- Joins two folding propeller blades to an electric motor at the nose of an unmanned aircraft.
- Datum: the shaft's axis and the front face of the motor's bell, 26 mm across.
- The 5 mm shaft stands 8 mm out of that face. Two M3 threads lie 16 mm apart across it.
- Blade roots are 8 mm wide and turn on 3 mm pins, 18 mm from the axis and 7.5 mm ahead of the face.
- A heel and a lug on each root need a flat stop 5.3 mm inboard of the pin. They allow 4 degrees forward and 70 aft.
- At 10,500 rpm each blade (7.5 g, centre at 66 mm radius) pulls outward with 600 N. Thrust is 20 N, peak torque 0.42 N m.
- Used outdoors; 200 a year.

The blades' outward pull, thirty times the thrust, decides this part. Both pulls balance through the metal between the pins, so I mill the hub from one block of 6061-T6 and anodise it.

The yoke is 45 mm long and 12 mm square at its middle. Each fork is 8.3 mm wide, which leaves cheeks of 1.85 mm. Beside the pin's hole their net section is 2 x 1.85 x 6 = 22 mm², so 600 N gives 27 MPa. The pin bears with 600 / (2 x 1.85 x 3) = 54 MPa. The flat floor of the fork is the stop for heel and lug, and its 1.6 mm corners suit an end mill.

A 5 mm bore centres the hub on the shaft. Two M3 cap screws hold it to the bell, in counterbores 4 mm deep between shaft and forks. The shaft also ends inside the bore, so the front is flush.

The model, in OpenSCAD:

```openscad
// Hub. Piloted on the motor's shaft and screwed to its bell, so that nothing stands ahead of the blades.

$fn = 96;

MOTOR_SHAFT = 5;
FOLD_R = 18;
FOLD_Z = 7.5;
FOLD_PIN = 3;
HUB_W = 12;
HUB_H = 12;
HUB_END_R = 4.5;
HUB_SCREWS = 16;
HUB_CBORE = [6, 4];  // diameter, depth
FORK_W = 8.3;
FORK_DEEP = 5.3;
FORK_R = 1.6;
M3_HOLE = 3.4;

eps = 0.01;

function about(size, middle = 0) = [middle - size / 2, middle + size / 2];

function arc(centre, r, start, sweep, steps = 48) =
    [for (i = [0 : steps]) centre + r * [cos(start + sweep * i / steps), sin(start + sweep * i / steps)]];

// The hub seen along its pins: x along the blades, y along the shaft.
module hub_outline() {
    hull()
        for (side = [0, 1])
            mirror([side, 0])
                polygon(concat(
                    [[0, 0], [FOLD_R - FORK_DEEP - 1.7, 0]],
                    arc([FOLD_R, FOLD_Z], HUB_END_R, -65, 155),
                    [[0, HUB_H]]
                ));
}

module rounded_rectangle(size, r) {
    offset(r = r)
        square([size[0] - 2 * r, size[1] - 2 * r], center = true);
}

module hub() {
    difference() {
        rotate([90, 0, 0])
            linear_extrude(HUB_W, center = true)
                difference() {
                    hub_outline();
                    for (x = about(2 * FOLD_R))
                        translate([x, FOLD_Z])
                            circle(d = FOLD_PIN);
                }

        for (x = about(2 * (FOLD_R - FORK_DEEP + 10)))
            translate([x, 0, -eps])
                linear_extrude(HUB_H + 2 * eps)
                    rounded_rectangle([20, FORK_W], FORK_R);

        translate([0, 0, -eps])
            cylinder(d = MOTOR_SHAFT, h = HUB_H + 2 * eps);

        for (x = about(HUB_SCREWS))
            translate([x, 0, 0]) {
                translate([0, 0, -eps])
                    cylinder(d = M3_HOLE, h = HUB_H + 2 * eps);
                translate([0, 0, HUB_H - HUB_CBORE[1]])
                    cylinder(d = HUB_CBORE[0], h = HUB_CBORE[1] + eps);
            }
    }
}

hub();
```
